If a robot swings past its limit, a dog on its column strikes a sliding stop. The stop is two steel plates, 68 mm wide and 75.5 mm high, with their faces 58 mm apart. You design what goes between them.

Each plate has a central spigot, 36.08 mm in diameter and 4 mm high, on which your part must stay by itself while the stop slides to and fro. In a crash it must take up at least 8 kJ within 40 mm of travel. The force may never pass 260 kN, because the dog's screws shear at about 300 kN. It works once and is then replaced. The channel round it is 78 mm high, and dust and some oil get in. Yearly need: 1,500, plus spares.

8 kJ over 40 mm means a mean force of at least 200 kN, with a ceiling of 260. That calls for something that yields at a nearly steady force, which a short tube does as its wall folds.

The spigots set the bore: 36 mm, a press fit of 0.08 mm. With a 7 mm wall the outside is 50 mm and the section π × 43 × 7 = 946 mm². At about 233 MPa, near the strength of 6063-T6, it folds at 220 kN. So thick a wall packs solid after about 63% of its length, 0.63 × 58 = 36.5 mm, and by then it has taken up 220 × 0.0365 = 8.0 kJ: just the need, with nothing in hand. Beyond that the force climbs steeply and can pass 260 kN. The first peak is estimated at up to 260 kN as well, so a crash test must confirm both the peak and the energy.

At 58 mm long and 50 mm across, the tube is too stubby to bow sideways. It is turned from tube with square ends, so that the load starts evenly all round, and its edges are broken 0.5 mm to lead the spigots in. Bare aluminium serves inside the channel.

The model, in CadQuery:

```python
"""Stop buffer."""

import cadquery as cq

STOP_TUBE = (50, 7, 58)
EDGE = 0.5

diameter, wall, length = STOP_TUBE

result = (
    cq.Workplane("XY")
    .circle(diameter / 2)
    .circle(diameter / 2 - wall)
    .extrude(length)
    .edges("%CIRCLE")
    .chamfer(EDGE)
)
```
